This flat plate of a classroom robot carries four drives below it and, on M2.5 posts at X ±40.25, Y ±78 mm from its centre (Y along travel), a second plate with 0.5 kg on it. Each drive's 14 mm wide gearbox lies against the underside, centred at X ±40.5, between two T-headed hangers 2.7 to 3.3 mm thick and 11.8 mm wide (heads 16 mm), centred at Y ±68.5; its 67 mm wheel, open inside to 24.5 mm radius, has its inner face at X ±52.5 and its axis at Y ±59, 11.5 mm below the plate. On top, two 4.8 mm ties at X ±13.8 pass through at Y 25.5 and 47.5 to strap a battery holder, a circuit board stands on M2.5 studs at X ±13.8, Y −25.5 and −47.5, and eight plugged motor leads come up near the middle; 3,000 plates a year, used indoors.

Everything here is an outline or a through-hole, so I laser-cut 3 mm acrylic; 3,000 a year needs no tool.

The hangers' outer slots end at X 51. That calls for ears 108 mm wide, which leave 3 mm of web and reach 1.5 mm into the open wheels. Between the ears the tyres would hit such a width, so the waist is 88.5 mm.

Each pair of slots leaves a 13.8 mm bridge, 0.2 mm less than the gearbox, so the bridge locates the drive while the hangers still clamp on the box. The slots are 3.6 mm wide and take the thickest hanger.

Two 20 mm holes pass the leads with their plugs. With the 3 mm hole between them they leave 45.5 mm of section at the middle. The payload puts 2.5 N on each end, 19 mm outside the axle: 48 N mm, or 0.7 MPa.

Rectangular slots of 5.5 × 3 mm serve both the ties and the board's studs. T-slots at both ends take accessories.

The part in CadQuery (millimetres):

```python
"""Lower deck."""

import cadquery as cq

LEAD_IN = 0.3
WHEELBASE = 118
SHEET, SHEET_SCATTER = 3, 0.3
DECK_W, DECK_L, DECK_CORNER = 108, 166, 8
POST_PITCH = (80.5, 156)
M25_CLEAR = 2.9
SLOT_W = 3.4
SMALL_HOLE = 3
WAIST_W, WAIST_L = 88.5, 107.5
WIRE_HOLE_D, WIRE_HOLE_X = 20, 20.2
LOWER_HOLES = ((0, 0, SMALL_HOLE), (0, 8.3, 5), (0, 60.5, 5), (6.1, 52.2, 6))  # x, y, diameter
TEE_PITCH, TEE_Y, TEE_BAR, TEE_STEM = 18.3, 77.8, 13, 9
TIE_SLOT, TIE_X, TIE_ROWS = (5.5, 3), 13.8, (25.5, 47.5)
TAB_PLAY, BRIDGE_PLAY, TAB_SLOT_R = 0.3, 0.2, 0.5
TAB_W = 11.8
TAB_HEAD_W = 16
BOX_X = 33.5  # inner face, from the chassis' middle
BOX_T = 14
MOUNT_X = -9.5
TAB_Y = WHEELBASE / 2 - MOUNT_X
TAB_XS = (BOX_X - SHEET / 2, BOX_X + BOX_T + SHEET / 2)
TAB_SLOT_W = SHEET + SHEET_SCATTER + TAB_PLAY


def mirrored(*points):
    """The points and their images in both centre lines."""
    return sorted({(sx * x, sy * y) for x, y in points for sx in (1, -1) for sy in (1, -1)})


ear, bridge = (DECK_L - WAIST_L) / 2, BOX_T - BRIDGE_PLAY
waist = cq.Workplane("XY").rect(WAIST_W, DECK_L - ear).extrude(SHEET)
deck = (
    cq.Workplane("XY")
    .rarray(DECK_W, DECK_L - ear, 1, 2)
    .rect(DECK_W, ear)
    .extrude(SHEET)
    .edges("|Z")
    .chamfer(DECK_CORNER)
    .union(waist)
)

holes = ((WIRE_HOLE_X, 0, WIRE_HOLE_D),) + LOWER_HOLES
for x, y, diameter in holes:
    deck = deck.cut(
        cq.Workplane("XY").pushPoints(mirrored((x, y))).circle(diameter / 2).extrude(SHEET)
    )

tee_bars = (
    cq.Workplane("XY")
    .pushPoints(mirrored((0, TEE_Y), (TEE_PITCH, TEE_Y)))
    .slot2D(TEE_BAR, SLOT_W)
    .extrude(SHEET)
)
tee_stems = (
    cq.Workplane("XY")
    .pushPoints(mirrored(*[(x, TEE_Y - TEE_STEM / 2 - LEAD_IN) for x in (0, TEE_PITCH)]))
    .slot2D(TEE_STEM - 2 * LEAD_IN + SLOT_W, SLOT_W, 90)
    .extrude(SHEET)
)
tie_slots = (
    cq.Workplane("XY")
    .pushPoints(mirrored(*[(TIE_X, y) for y in TIE_ROWS]))
    .rect(*TIE_SLOT)
    .extrude(SHEET)
)

tabs = mirrored((sum(TAB_XS) / 2, TAB_Y))
bridges = cq.Workplane("XY").pushPoints(tabs).rect(bridge, TAB_HEAD_W).extrude(SHEET)
tab_slots = (
    cq.Workplane("XY")
    .pushPoints(tabs)
    .rect(bridge + 2 * TAB_SLOT_W, TAB_W + TAB_PLAY)
    .extrude(SHEET)
    .edges("|Z")
    .fillet(TAB_SLOT_R)
    .cut(bridges)
)

posts = cq.Workplane("XY").rarray(*POST_PITCH, 2, 2).circle(M25_CLEAR / 2).extrude(SHEET)

result = deck.cut(tee_bars).cut(tee_stems).cut(tie_slots).cut(tab_slots).cut(posts)
```
